- Window in the top of a sheet-steel belt guard, so that a fitter can check the belt with the guard on.
- It must keep fingers out and stand a dropped spanner.
- Datum: the centre of the opening.
- Opening: 30 x 96 mm, with 4 mm corners.
- M3 nuts are fixed in the guard's sheet at ±12 across and ±54 along.
- The sheet is flat from 18 mm on one side of the centre to 21 mm on the other. Beyond 18 mm it bends down.
- Indoors, with oil mist and wiping. It scratches in rental use and gets replaced.
- 300 a year.

A flat pane screwed on from outside can be changed without taking off the guard. Polycarbonate takes a knock without splintering. At 300 a year it is simply routed from 2 mm clear sheet.

The guard's bend leaves little width: 18 mm from the centre on one side. So the pane is 34 mm wide and laps the opening by only 2 mm along each long edge. There is no room for screws there. They go past the ends of the opening instead, where the pane runs on to 118 mm and laps by 11 mm.

The four holes are 3.4 mm for M3 screws and sit 5 mm in from each edge, which leaves at least 2.9 mm of sheet around them. The corners are rounded to 6 mm, so that they neither catch a cloth nor start a crack.

The part in FreeCAD (millimetres):

```python
"""Top pane."""

import FreeCAD as App
import Part
from FreeCAD import Vector

CLEAR = {3: 3.4, 4: 4.5}
TOP_WINDOW_W = 30
PANE_L, PANE_T, PANE_R, PANE_LAP, PANE_EDGE = 118, 2, 6, 2, 5


def pane_holes(window_w):
    return [(i * (window_w / 2 + PANE_LAP - PANE_EDGE), j * (PANE_L / 2 - PANE_EDGE)) for i in (-1, 1) for j in (-1, 1)]


window_w = TOP_WINDOW_W
pane_w = window_w + 2 * PANE_LAP

clear = Part.makeBox(pane_w, PANE_L, PANE_T, Vector(-pane_w / 2, -PANE_L / 2, 0))
corners = [e for e in clear.Edges if e.BoundBox.ZLength > PANE_T / 2]
clear = clear.makeFillet(PANE_R, corners)

holes = [Part.makeCylinder(CLEAR[3] / 2, PANE_T + 2, Vector(x, y, -1)) for x, y in pane_holes(window_w)]
clear = clear.cut(holes)

result = clear
Part.show(result)
```
